When the quadcopter tips over or scrapes the ground, this skid under the end of each arm should touch first, and not the motor's screw heads.

Datum: motor axis on the arm's flat underside, x outward along the arm.
- The arm's end is about 21 mm wide and reaches 17.7 mm beyond the axis in a blunt point.
- Four M3 x 10 motor screws pass through this part at (±5.66, ±5.66). Their pan heads are 5.6 mm across and 2.4 mm high. They go on through 5.72 mm of arm and need about 3 mm of thread in the motor.
- Metal sleeves, 4.5 mm outside and 1.2 mm long, are bonded into this part and carry each screw's clamp.

A tipped craft rests about 10 N on one skid, with knocks on top of that. Players should be able to spot it on the grass. Our printers run hard plastics only. Quantity: 1,200 a year.

A skid is a wear part with a free shape, and 1,200 a year don't pay for a mould, so it is printed. Of the hard plastics, PETG is tough enough for knocks. It is red, to be seen in grass.

The sole copies the arm's end and is 2 mm thick at the rim, so the arm's edge is covered from below. From there the body narrows to a ridge. The ridge peaks 9.3 mm below the arm on the inboard side and sweeps down to about 3 mm at the tip, so the skid slides and doesn't dig in.

Plastic creeps under a screw, so each hole starts at 4.7 mm for the bonded sleeve, 1.2 mm deep. Below that a 6 mm bore clears the head. The heads end 3.6 mm below the arm. At the outer pair the skid is still about 5 mm high, and it touches first. The screws keep 3.1 mm of thread in the motor.

The model, in CadQuery:

```python
"""Motor guard."""

import math
import cadquery as cq

MOTOR_PCD = 16  # 16 x 16 motor pattern, M3
PAD_SIDE = [(7, 10, 4), (-0.5, 8.8, 12), (-8.5, 11, 3.5)]  # outlines are corners: x, y, radius
PAD_TIP = (20.4, 0, 4)
GUARD_RIM, GUARD_WAIST_Z, GUARD_H, GUARD_SEAT, GUARD_BORE = 2, 5, 9.5, 1.2, 6
LIMITER_HOLE = 4.7
GUARD_HEEL = (-14.2, 4.5, 5)
GUARD_WAIST = [(18.5, 0, 1.5), (6.5, 5.6, 3), (-0.5, 4.6, 10), (-8.5, 5.4, 2.5), (-13.6, 2.8, 2)]
GUARD_RIDGE = [(17, 0, 0.6), (6, 2.4, 2), (-0.5, 2, 8), (-8, 2.4, 1.5), (-13, 1.6, 1)]
GUARD_TOP = [(-15, 7), (-6, GUARD_H - 0.2), (5.5, 5.2), (19, 2.8)]
MOTOR_PITCH = MOTOR_PCD / math.sqrt(2)


def outline(corners):
    """A polygon through (x, y, radius) corners."""
    points = [(x, y) for x, y, _ in corners]
    sketch = cq.Sketch().polygon(points + points[:1])
    for x, y, radius in corners:
        corner = cq.selectors.NearestToPointSelector((x, y, 0))
        sketch = sketch.reset().vertices(corner).fillet(radius)
    return sketch.reset()


def both_edges(half):
    """Corners at y >= 0, and their mirror images."""
    return half + [(x, -y, radius) for x, y, radius in reversed(half) if y]


def make_motor_guard():
    """A skid under the arm's pad; z runs away from the arm."""
    sole = outline(both_edges([PAD_TIP, *PAD_SIDE, GUARD_HEEL]))
    waist = outline(both_edges(GUARD_WAIST))
    ridge = outline(both_edges(GUARD_RIDGE))
    rim = cq.Workplane("XY").placeSketch(sole).extrude(GUARD_RIM)
    sections = [
        sketch.moved(cq.Location(cq.Vector(0, 0, z))).faces().val().outerWire()
        for sketch, z in [(sole, GUARD_RIM), (waist, GUARD_WAIST_Z), (ridge, GUARD_H)]
    ]
    skid = cq.Workplane(obj=cq.Solid.makeLoft(sections))

    heel, peak, hollow, toe = GUARD_TOP
    above = (
        cq.Workplane("XZ")
        .moveTo(*peak)
        .threePointArc(hollow, toe)
        .lineTo(toe[0], 12)
        .lineTo(heel[0], 12)
        .lineTo(*heel)
        .close()
        .extrude(15, both=True)
    )

    limiters = (
        cq.Workplane("XY")
        .rarray(MOTOR_PITCH, MOTOR_PITCH, 2, 2)
        .circle(LIMITER_HOLE / 2)
        .extrude(GUARD_SEAT)
    )
    bores = (
        cq.Workplane("XY", origin=(0, 0, GUARD_SEAT))
        .rarray(MOTOR_PITCH, MOTOR_PITCH, 2, 2)
        .circle(GUARD_BORE / 2)
        .extrude(GUARD_H)
    )
    return rim.union(skid).cut(above).cut(limiters).cut(bores)


result = make_motor_guard()
```
